- Lifts a germicidal tube's lower lamp holder 100 mm above the lamp floor, and hides its lead from the UV-C light.
- Eight in each robot: 800 a year.
- Datum: the lamp's axis, on the floor's upper face.
- Floor: 2 mm sheet with a 9.5 mm lead hole on the axis. Two M3 x 8 screws come up through it, 11.5 mm each side of the axis.
- Holder: 32 mm in diameter. Its boss, 14 mm in diameter, hangs 6 mm below its seat. Two M3 screws come down at the same 11.5 mm and enter 6 mm.
- Neighbouring lamp: 47 mm away.
- Load: a 0.13 kg tube, and the twist of a hand locking it.
- It stands in full view under a 32.5 mm tube that looks white when lit.

Eight hundred equal lengths a year make 80 m of one section, and an extrusion die is a cheap tool, so the riser is sawn from a 6063 aluminium profile. Metal also stands up to the UV-C at this distance, where many plastics turn brittle.

The section is a tube of 32 mm, the holder's own diameter, with a 1.6 mm wall. Powder-coated white, it reads as part of the lamp.

Two ribs, 6 mm wide, grow inward from the wall to carry the screws. They leave 1.5 mm round each M3 thread and end 8.5 mm from the axis, so the holder's boss passes between them with 1.5 mm to spare, and the lead has a clear way down the middle. The die forms the ribs, so the only machining left is to saw to 100 mm and to drill and tap two holes in each end, 8 mm deep for screws that enter 6.

The model, in OpenSCAD:

```openscad
// Lamp riser.

$fn = 96;
eps = 0.01;

SIDES = [1, -1];  // +x and -x, the two sides on which the screws lie
PITCH = 0.5;  // M3, ISO metric coarse
DRILL_POINT = tan(31);  // height of a 118 degree point over its radius
SLOT_TOP = 216;
THIN_T = 2;
COVER_H = 99;
TOWER_Z = SLOT_TOP + COVER_H;
TOWER_H = 820;
LAMP_FLOOR_TOP = 396;
ROOF_TOP = TOWER_Z + TOWER_H;
ROOF_Z = ROOF_TOP - THIN_T;
LAMP_L = 590;
FOOT_HOLDER_H = 12;
TOP_HOLDER_H = 35;
RISER_D = 32;
RISER_L = ROOF_Z - TOP_HOLDER_H - LAMP_L - FOOT_HOLDER_H - LAMP_FLOOR_TOP;  // the riser fills the height that tube and holders leave between lamp floor and lamp roof
RISER_WALL = 1.6;
RISER_RIB = 6;
RISER_BOLTS = 23;
RISER_THREAD = 8;
RISER_FILLET = 1;

// How deep the tap drill's full diameter goes for a blind thread.
function core_depth(depth) = depth + 3 * PITCH;

// A drilled and tapped hole below z = 0, with its point.
module tapped_hole(d, depth) {
    core = (d - PITCH) / 2;
    bottom = -core_depth(depth);
    rotate_extrude()
        polygon([
            [0, eps], [d / 2, eps], [d / 2, -depth], [core, -depth],
            [core, bottom], [0, bottom - core * DRILL_POINT]
        ]);
}

// A rib with a round inner end, from the screw's axis out to the tube.
module rib() {
    hull()
        for (x = [RISER_BOLTS / 2, RISER_D / 2])
            translate([x, 0])
                circle(d = RISER_RIB);
}

// A tube for the lamp's lead, with two ribs for the screws.
module riser_section() {
    difference() {
        circle(d = RISER_D);
        offset(r = RISER_FILLET)
            offset(delta = -RISER_FILLET)
                difference() {
                    circle(r = RISER_D / 2 - RISER_WALL);
                    rib();
                    mirror([1, 0]) rib();
                }
    }
}

difference() {
    linear_extrude(height = RISER_L)
        riser_section();
    for (side = SIDES)
        translate([side * RISER_BOLTS / 2, 0, 0]) {
            translate([0, 0, RISER_L])
                tapped_hole(3, RISER_THREAD);
            rotate([180, 0, 0])
                tapped_hole(3, RISER_THREAD);
        }
}
```
